- One of two side plates of a bell crank that keeps a robot's gripper level.
- Datum: the elbow axis on the inner face; x across, y up, z outward. A bearing cap turns 1 mm behind the inner face.
- Elbow bearing: 15 x 32 x 13, from z 8 to 21, outer ring pressed in, under a 48 mm cap with five M3 on a 40 circle.
- Upper rod pin at (-45, 106): 20 mm pressed foot at z 20, M8 bolt, up to 3.0 kN.
- Lower rod pin at (189, 36): 16 mm flat foot at z 7, M8 bolt with a nut behind, up to 2.3 kN.
- Cross bar at (-65, 99): 14 mm pilot 4 long from the inside, M8 thread.
- Swings with the arm; weight counts.
- 40 a year.

The two rods run in different planes, so the cheek can't be one thickness. It is 22 mm thick at the bearing and the upper pin. From x 26 to 166 its outer face falls to 7 mm, which brings the lower pin to its plane.

The bearing goes in from outside, to a seat 14 deep with a lip behind it; the cap's 1 mm pilot closes the seat. The upper pin's foot is pressed into a 20 mm seat, 2 deep, which backs it against the rod's moment. The thin tip has no depth for a seat, so there the foot stands flat.

The outline joins bosses of R25, R12 and R10 with R50 waists. Two windows with R7 corners take out weight and leave a lattice. The bar's screw is sunk 9 mm.

It is milled from aluminium plate, and the taper is faced with the piece on an angle plate.

The model, in FreeCAD:

```python
"""Front cheek. Its outer face looks along +z; the origin lies on the elbow axis."""

import math
import FreeCAD as App
import Part
from FreeCAD import Vector

UPPER_ARM = 520  # shoulder to elbow, along the tube
UPPER_LEVER = (-45, 106)  # pin of the upper rods, from the left shoulder and from the left elbow
LOWER_LEVER = (189, 36)  # pin of the lower rods, from the left elbow and from the left carrier pivot
PITCH = {3: 0.5, 4: 0.7, 5: 0.8, 6: 1, 8: 1.25, 10: 1.5, 12: 1.75, 16: 2}
TAP_DRILL = {3: 2.5, 4: 3.3, 5: 4.2, 6: 5, 8: 6.8, 10: 8.5, 12: 10.2, 16: 14}
CLEARANCE = {3: 3.4, 4: 4.5, 5: 5.5, 8: 9, 12: 13.5}
COUNTERBORE = {5: 10, 8: 14, 12: 20}
RUN_OUT = 3  # pitches drilled below a blind thread
LEAD_IN = 0.5
SEAT_GRIP = 0.02  # off the diameter of each bearing seat of the linkage, N7


def circle_of(diameter, count, start=90):
    return [(diameter / 2 * math.cos(a), diameter / 2 * math.sin(a)) for a in (math.radians(start + 360 * k / count) for k in range(count))]


SPOT_D, SPOT_DEPTH = 20, 2  # seat of a rod sleeve's foot, H7
CRANK_BEARING = (15, 32, 13)
CRANK_SEAT = CRANK_BEARING[1] - SEAT_GRIP
CAP_PILOT_L = 1
CRANK_CAP = dict(d=48, t=3, bore=27, pilot=CRANK_SEAT, pcd=40, screw=3, tap=8)
CAP_SCREWS = 5
CHEEK_T = 22
CHEEK_TIP_T = 7
CHEEK_TAPER = (26, 166)  # the outer face falls between these, toward the tip
CHEEK_HUB_R, CHEEK_TOP_R, CHEEK_TIP_R = 25, 12, 10
CHEEK_WAISTS, CHEEK_WAIST_R = [(-19, 44), (50, -1), (-12, 101)], 50
CHEEK_WINDOWS, CHEEK_WINDOW_R = [[(-27, 93), (0, 22), (63, 65)], [(29, 10), (76, 61), (126, 46), (126, 26)]], 7
BAR_AT, BAR_BLEND_R = (-65, 99), 12  # behind the rods' pin, where the left upper tube clears it as far as 85 degrees
BAR_END_D = 22
BAR_PILOT_D = 14
BAR_PILOT_L = 4
BAR_SCREW = 8
BAR_SCREW_SUNK = 9
ANCHOR_TAP = 15


def drilled(part, z, points, d, depth):
    """Holes down from the height z."""
    return part.cut([Part.makeCylinder(d / 2, depth, Vector(x, y, z - depth)) for x, y in points])


def drill_depth(size, depth):
    return depth + RUN_OUT * PITCH[size]


def tapped(part, z, points, size, depth):
    part = drilled(part, z, points, size, depth)
    return drilled(part, z, points, TAP_DRILL[size], drill_depth(size, depth))


def counterbored(part, z, points, size, depth, through):
    part = drilled(part, z, points, CLEARANCE[size], through)
    return drilled(part, z, points, COUNTERBORE[size], depth)


def mouth(part, z, points, d, size=LEAD_IN):
    """Lead-in chamfer of a bore."""
    return part.cut([Part.makeCone(d / 2, d / 2 + size, size, Vector(x, y, z - size)) for x, y in points])


def tangent(point, centre, radius, hand):
    """Where a line from the point touches the circle; hand 1 keeps the circle on the line's left."""
    dx, dy = point[0] - centre[0], point[1] - centre[1]
    a = math.atan2(dy, dx) + hand * math.acos(radius / math.hypot(dx, dy))
    return centre[0] + radius * math.cos(a), centre[1] + radius * math.sin(a)


def belt(first, first_r, second, second_r):
    """The ends of the line that touches two circles and keeps both on its left."""
    dx, dy = second[0] - first[0], second[1] - first[1]
    a = math.atan2(dy, dx) - math.acos((first_r - second_r) / math.hypot(dx, dy))
    return [(c[0] + r * math.cos(a), c[1] + r * math.sin(a)) for c, r in ((first, first_r), (second, second_r))]


def crossing(centre, first, second):
    """Where the tangents at two points of a circle meet."""
    ax, ay = first[0] - centre[0], first[1] - centre[1]
    bx, by = second[0] - centre[0], second[1] - centre[1]
    k = (ax * ax + ay * ay) / (ax * ax + ay * ay + ax * bx + ay * by)
    return centre[0] + k * (ax + bx), centre[1] + k * (ay + by)


def wrap(centre, start, end):
    """Three points of the counterclockwise arc about the centre."""
    a = math.atan2(start[1] - centre[1], start[0] - centre[0])
    b = math.atan2(end[1] - centre[1], end[0] - centre[0])
    radius = math.hypot(start[0] - centre[0], start[1] - centre[1])
    middle = a + (b - a) % (2 * math.pi) / 2
    return Vector(*start), Vector(centre[0] + radius * math.cos(middle), centre[1] + radius * math.sin(middle)), Vector(*end)


def rounding(before, corner, after, radius):
    """Three points of the arc that rounds a corner."""
    corner = Vector(*corner)
    u = (Vector(*before) - corner).normalize()
    v = (Vector(*after) - corner).normalize()
    half = u.getAngle(v) / 2
    reach = radius / math.tan(half)
    middle = (u + v).normalize() * (radius / math.sin(half) - radius)
    return corner + u * reach, corner + middle, corner + v * reach


def profile(arcs):
    """Face bounded by the arcs and the straight lines from each to the next."""
    edges = []
    for arc, following in zip(arcs, arcs[1:] + arcs[:1]):
        edges.append(Part.Arc(*arc).toShape())
        edges.append(Part.LineSegment(arc[2], following[0]).toShape())
    return Part.Face(Part.Wire(edges))


def rounded_polygon(corners, radius):
    return profile([rounding(corners[k - 1], corners[k], corners[(k + 1) % len(corners)], radius) for k in range(len(corners))])


def cheek_outline():
    back, under, neck = CHEEK_WAISTS
    hub_back, hub_under = tangent(back, (0, 0), CHEEK_HUB_R, 1), tangent(under, (0, 0), CHEEK_HUB_R, -1)
    tip_under, tip_neck = tangent(under, LOWER_LEVER, CHEEK_TIP_R, 1), tangent(neck, LOWER_LEVER, CHEEK_TIP_R, -1)
    top_neck, top_back = tangent(neck, UPPER_LEVER, CHEEK_TOP_R, 1), tangent(back, UPPER_LEVER, CHEEK_TOP_R, -1)
    top_bar, bar_top = belt(UPPER_LEVER, CHEEK_TOP_R, BAR_AT, BAR_END_D / 2)
    lobe = belt(BAR_AT, BAR_END_D / 2, UPPER_LEVER, CHEEK_TOP_R)
    blend = crossing(UPPER_LEVER, lobe[1], top_back)
    return profile([
        wrap((0, 0), hub_back, hub_under),
        rounding(hub_under, under, tip_under, CHEEK_WAIST_R),
        wrap(LOWER_LEVER, tip_under, tip_neck),
        rounding(tip_neck, neck, top_neck, CHEEK_WAIST_R),
        wrap(UPPER_LEVER, top_neck, top_bar),
        wrap(BAR_AT, bar_top, lobe[0]),
        rounding(lobe[0], blend, back, BAR_BLEND_R),
        rounding(blend, back, hub_back, CHEEK_WAIST_R),
    ])


cheek = cheek_outline().extrude(Vector(0, 0, CHEEK_T))
for corners in CHEEK_WINDOWS:
    cheek = cheek.cut(rounded_polygon(corners, CHEEK_WINDOW_R).extrude(Vector(0, 0, CHEEK_T)))

taper = [(CHEEK_TAPER[0], CHEEK_T), (CHEEK_TAPER[1], CHEEK_TIP_T), (UPPER_ARM, CHEEK_TIP_T), (UPPER_ARM, CHEEK_T), (CHEEK_TAPER[0], CHEEK_T)]
taper_face = Part.Face(Part.makePolygon([Vector(x, -UPPER_ARM, z) for x, z in taper]))
cheek = cheek.cut(taper_face.extrude(Vector(0, 2 * UPPER_ARM, 0)))

cheek = drilled(cheek, CHEEK_T, [(0, 0)], CRANK_SEAT, CAP_PILOT_L + CRANK_BEARING[2])
cheek = drilled(cheek, CHEEK_T, [(0, 0)], CRANK_CAP["bore"], CHEEK_T)
cheek = mouth(cheek, CHEEK_T, [(0, 0)], CRANK_SEAT)
cheek = tapped(cheek, CHEEK_T, circle_of(CRANK_CAP["pcd"], CAP_SCREWS), CRANK_CAP["screw"], CRANK_CAP["tap"])
cheek = drilled(cheek, CHEEK_T, [UPPER_LEVER], SPOT_D, SPOT_DEPTH)
cheek = tapped(cheek, CHEEK_T - SPOT_DEPTH, [UPPER_LEVER], 8, ANCHOR_TAP)
cheek = drilled(cheek, CHEEK_T, [LOWER_LEVER], 8, CHEEK_T)  # M8
cheek = counterbored(cheek, CHEEK_T, [BAR_AT], BAR_SCREW, BAR_SCREW_SUNK, CHEEK_T)
cheek = drilled(cheek, BAR_PILOT_L + LEAD_IN, [BAR_AT], BAR_PILOT_D, BAR_PILOT_L + LEAD_IN)

result = cheek
Part.show(result)
```
